A transfer cart carries pump inserts by their flange in a ring seat. This piece surrounds the seat on the deck, centres the flange and anchors the clamps. Datum: ring centre, top of deck.

- The deck is flat, 1,400 × 1,350 mm.
- The seat is 1,152 mm across, and its top lies 25 mm up.
- Flanges are 1,150 mm across and 5 to 15 mm thick; even the thinnest must be centred.
- Clamp screws are M12, on a radius of 595 mm, at 20 places 18° apart, the first at −18°.
- Each screw is tightened to 70 N m, about 29 kN, and may reach only 15 mm deep.
- Each clamp rests on a heel with a flat tip 8.5 mm across, 26 mm outside its screw, with up to 16 kN. The four clamps normally stand at −18°, 72°, 162° and 252°.
- 20 a year, indoors.

Thickness comes first. The seat's top is 25 mm above the deck, and a 5 mm flange must still touch a wall, so the pad is 30 mm thick. Its bore of 1,156 mm gives the flange 3 mm of play all round.

The M12 holes go right through. Between hole and bore 11 mm of steel remains. With only 15 mm of thread in use under 29 kN, I choose S355 rather than mild steel. A heel presses with 16,000 / 57 = 280 MPa, which S355 still bears and mild steel wouldn't.

An octagon 1,260 mm across its main flats fits the deck and puts plate under the heels at all 20 places. The four holes on the flats' centre lines set its size. At 1,240 mm across, which is enough for the four normal places, a heel there would stand half over the edge: its centre lies 621 mm out, and the plate would end at 620 mm. Ending at 630 mm, the plate reaches almost 5 mm beyond the heel's tip. Corners are rounded to 30 mm.

Plasma cutting suits one large, thick blank per cart. The holes are tapped before welding, because the deck closes them from below.

The model, in OpenSCAD:

```openscad
// Pad.

$fn = 96;

WALL = 6;
PAD_FLAT = 630;  // a clamp's heel stands 621 out, also in the middle of a flat
PAD_SIDE = 266;
PAD_H = 30;
PAD_R = 30;
WELL_R = 578;
CLAMP_R = 595;
CLAMP_HOLES = 20;
CLAMP_START = -18;

eps = 0.01;

module ring_of(radius, count, start = 0) {
    for (k = [0 : count - 1])
        rotate([0, 0, start + 360 * k / count])
            translate([radius, 0, 0])
                children();
}

module through(diameter, depth) {
    translate([0, 0, -eps])
        cylinder(d = diameter, h = depth + 2 * eps);
}

module pad_plan() {
    half = [
        [PAD_SIDE, -PAD_FLAT],
        [PAD_FLAT, -PAD_SIDE],
        [PAD_FLAT, PAD_SIDE],
        [PAD_SIDE, PAD_FLAT]
    ];
    offset(r = PAD_R)
        offset(delta = -PAD_R)
            polygon(concat(half, [for (p = half) -p]));
}

module pad() {
    difference() {
        linear_extrude(height = PAD_H)
            pad_plan();
        through(2 * WELL_R, PAD_H, $fn = 720);
        ring_of(CLAMP_R, CLAMP_HOLES, CLAMP_START)
            through(12, PAD_H);
    }
}

pad();
```
